Belt idlers on a palletiser's drives each turn on a fixed pin that stands out from one side of an aluminium plate.

- Datum: the plate's face, z 0.
- Plate: a recess 56 mm across and 2 deep, with an M12 thread on its axis.
- Two 6205 bearings, bore 25 mm, at z 9 to 24 and z 60 to 75. A spacer keeps their inner rings apart. The rings' faces are 33.6 mm across.
- One M12 screw and an end cap clamp rings, spacer and pin to the plate with about 25 kN.
- Belt pull: 6 kN sideways at z 42.
- The outer rings and the idler must turn clear of the pin.
- Quantity: 160 a year.

Standing out from one side, the pin works as a short cantilever. At the root of the bearing seat, 6 kN x 33 mm gives 198 N m. The seat is 25 mm across with a 13 mm bore for the screw, so it sees 139 MPa. The sharp step there could double that locally, beyond mild steel's 235 MPa. Hence 42CrMo4.

A 56 mm foot spreads the load on the aluminium and drops into the recess with 0.04 mm of play. The belt tips it on the recess's floor, at z -2, with 6 kN x 44 mm = 264 N m. The screw's 25 kN at the foot's 28 mm radius resists 700.

Above the foot a 31.5 mm shoulder, 2 mm high, touches only the inner ring. The pin ends at z 74.5, half a millimetre inside the bearing, so the cap clamps the ring and not the pin. Foot, shoulder and seat are turned in one chucking to run true.

CAD program (build123d, mm):

```python
"""Idler pin."""

from build123d import *

CLEAR = {4: 4.5, 5: 5.5, 6: 6.6, 8: 9, 10: 11, 12: 13, 16: 17.5, 18: 18.5, 20: 26}
LEAD = 0.5
SLIP = 0.04  # taken off a spigot that slides into its seat
PULLEY_W = 60
PULLEY_Z = 12
BELT_MID = PULLEY_Z + PULLEY_W / 2
IDLER_W = 66
IDLER_Z = BELT_MID - IDLER_W / 2
BEARING = (25, 52, 15)
PIN_FOOT_D, PIN_SINK, SHOULDER_D = 56, 2, 31.5


def outline(corners, radius=0, plane=Plane.XY):
    """A sketch through the corners, rounded if a radius is given."""
    area = sum(a[0] * b[1] - a[1] * b[0] for a, b in zip(corners, [*corners[1:], corners[0]]))
    with BuildSketch(plane) as sketch:
        Polygon(*(corners if area > 0 else corners[::-1]), align=None)
        if radius:
            fillet(sketch.vertices(), radius)
    return sketch.sketch


def turned(profile, mode=Mode.ADD):
    """Revolves (diameter, z) corners about z; a third number chamfers that corner."""
    corners = [Vector(p[0] / 2, p[1]) for p in profile]
    points = []
    for k, (corner, given) in enumerate(zip(corners, profile)):
        beside = (corners[k - 1], corners[(k + 1) % len(corners)])
        points += [corner + (v - corner).normalized() * given[2] for v in beside] if len(given) > 2 else [corner]
    revolve(outline([(p.X, p.Y) for p in points], plane=Plane.XZ), Axis.Z, mode=mode)


end = IDLER_Z + IDLER_W - 0.5
with BuildPart() as pin:
    turned([(CLEAR[12], -PIN_SINK), (PIN_FOOT_D - SLIP, -PIN_SINK, LEAD), (PIN_FOOT_D - SLIP, IDLER_Z - 2, LEAD),
            (SHOULDER_D, IDLER_Z - 2), (SHOULDER_D, IDLER_Z), (BEARING[0], IDLER_Z), (BEARING[0], end, 1), (CLEAR[12], end)])

result = pin.part
```
